Each camera pod on a tunnel robot is open on its outer side, and this part closes it. It comes off for aiming the camera and must seal again every time.

- Pod rim: flat, 190 × 68 mm outside with 6 mm corner radii, walls 4 mm thick, but 8 mm at the front, where the camera looks out.
- M3 threads in the rim, from its centre: (±88, ±27) and (0, ±27) mm, 7 mm deep.
- Seal: a 1.5 mm O-ring cord that must lie over the 4 mm wall. The rim has no groove.
- Screw heads must not stand out, as the pods turn close to people and cables.
- The pods hang on a tilting shaft, so every gram counts.
- IP65, −20 to 60 °C.
- 240 a year.

With no groove in the rim, the lid has to carry it. I mill the lid from aluminium 6061-T6 and paint it. It is 6 mm thick and follows the rim's outline.

The groove's centre line lies 2 mm inside the edge, in the middle of the 4 mm wall. It is 2 mm wide and 1.2 mm deep, so the 1.5 mm cord is squeezed by 0.3 mm, or 20 %. The six screws are countersunk flush. They stand inside the O-ring, so each needs a seal under its head.

To save mass, two recesses of 84 × 54 mm leave a 3 mm skin, which takes off about 70 g. Their 16 mm corner radii keep full thickness round every screw, and a 7 mm border stays stiff along the long edges. A 2.5 mm chamfer softens the outer edge.

The part in CadQuery (millimetres):

```python
"""Pod lid."""

import cadquery as cq


def pair(x, y):
    return [(x, y), (-x, -y)]


def four(x, y, cx=0, cy=0):
    return [(cx + i * x, cy + j * y) for j in (-1, 1) for i in (-1, 1)]


CLEAR = {2: 2.4, 2.5: 2.9, 3: 3.4, 4: 4.5, 5: 5.5, 6: 6.6, 8: 9, 10: 11}
SUNK_HEAD = 2.24  # ISO 10642 head, in diameters
GROOVE_W = 2
GROOVE_DEPTH = 1.2
GROOVE_INSET = 2
POD_L = 190
POD_H = 68
POD_R = 6
POD_LID_T = 6
POD_CHAMFER = 2.5
POD_CORNER = 16
POD_SCREWS = four(POD_L / 2 - 7, POD_H / 2 - 7) + pair(0, POD_H / 2 - 7)


def slab(w, h, r, depth, at=((0, 0),)):
    """A rounded rectangle, extruded from the XY plane."""
    return cq.Workplane("XY").pushPoints(at).rect(w, h).extrude(depth).edges("|Z").fillet(r)


def cord_groove(w, h, r):
    outer, inner = (
        slab(w - 2 * inset, h - 2 * inset, r - inset, GROOVE_DEPTH)
        for inset in (GROOVE_INSET - GROOVE_W / 2, GROOVE_INSET + GROOVE_W / 2)
    )
    return outer.cut(inner)


POD_LID_SKIN = 3
POD_LID_RECESS, POD_LID_RECESSES = (84, POD_H - 14, POD_CORNER), pair(45, 0)

result = (
    slab(POD_L, POD_H, POD_R, POD_LID_T)
    .faces(">Z")
    .edges()
    .chamfer(POD_CHAMFER)
    .cut(slab(*POD_LID_RECESS, POD_LID_T - POD_LID_SKIN, POD_LID_RECESSES))
    .cut(cord_groove(POD_L, POD_H, POD_R))
    .faces(">Z")
    .workplane(origin=(0, 0, POD_LID_T))
    .pushPoints(POD_SCREWS)
    .cskHole(CLEAR[3], SUNK_HEAD * 3, 90)
)
```
